- A tube furnace of 55 kg hangs in front of a mast by flat tails on its two end plates. Two of these pieces hold the tails behind the mast, one under the lower tail and one over the upper. Both should be the same.
- Mast: two 50 mm square uprights, 568 mm between centres. In each, an M10 bolt passes from rear to front, 29 mm beyond the tail's outer face, with a 25 mm washer under its head.
- Tails: 5 mm thick, 304 mm wide, reaching 50 mm behind the uprights' rear faces. Each takes two M8 bolts, 250 mm apart and 29 mm behind those faces.
- The furnace measures 732 mm over its end plates and slides in from the front. The upper piece must stand 1.4 mm higher until then.
- Worst steady load: one piece bears the whole 540 N.
- The end plates get hot, near 100 °C.
- Make 24 a year.

Each piece needs one face against the uprights and another against the tail, at right angles. Rolled steel angle, 50 × 50 × 6 mm in S235, has both, so it only has to be sawn, drilled and powder-coated. At 602 mm long it ends 8 mm inside the uprights' outer faces.

With the full 540 N on one angle, each M8 bolt loads it 159 mm from the upright's bolt. That gives 270 N × 159 mm = 43 N m, or about 12 MPa at the 9 mm bolt hole.

The holes for the M10 bolts are 13 mm. This leaves 1.5 mm of play all round, enough to raise the upper angle by 1.4 mm while the furnace slides in. It is then pressed down and tightened. The 25 mm washers still cover the holes.

All holes lie 29 mm from the heel, so a washer clears the other leg by 10.5 mm. The pattern is symmetrical, and the same angle, turned over, serves above and below.

CAD program (OpenSCAD, mm):

```openscad
// Furnace angle, stood on end: its face x = 0 lies against the uprights, y = 0 against the tail.

$fn = 96;

CLEAR_M8 = 9;  // hole for an M8 screw
TUBE = 50;
MAST_W = 618;
MAST_X = (MAST_W - TUBE) / 2;
ANGLE = 50;  // furnace angles
ANGLE_T = 6;
ANGLE_L = 602;
ANGLE_GAUGE = 29;  // gauge: heel to bolt line
ANGLE_HOLE = 13;
TAIL_BOLT_X = 125;
BOTH = [-1, 1];
eps = 0.01;


module angle_section(leg, t) {
    polygon([[0, 0], [leg, 0], [leg, t], [t, t], [t, leg], [0, leg]]);
}

module angle_bolts() {
    for (a = BOTH)
        translate([-eps, ANGLE_GAUGE, a * MAST_X])
            rotate([0, 90, 0])
                cylinder(d = ANGLE_HOLE, h = ANGLE_T + 2 * eps);
}

module tail_bolts() {
    for (a = BOTH)
        translate([ANGLE_GAUGE, -eps, a * TAIL_BOLT_X])
            rotate([-90, 0, 0])
                cylinder(d = CLEAR_M8, h = ANGLE_T + 2 * eps);
}

module angle() {
    difference() {
        linear_extrude(height = ANGLE_L, center = true)
            angle_section(ANGLE, ANGLE_T);
        angle_bolts();
        tail_bolts();
    }
}

angle();
```
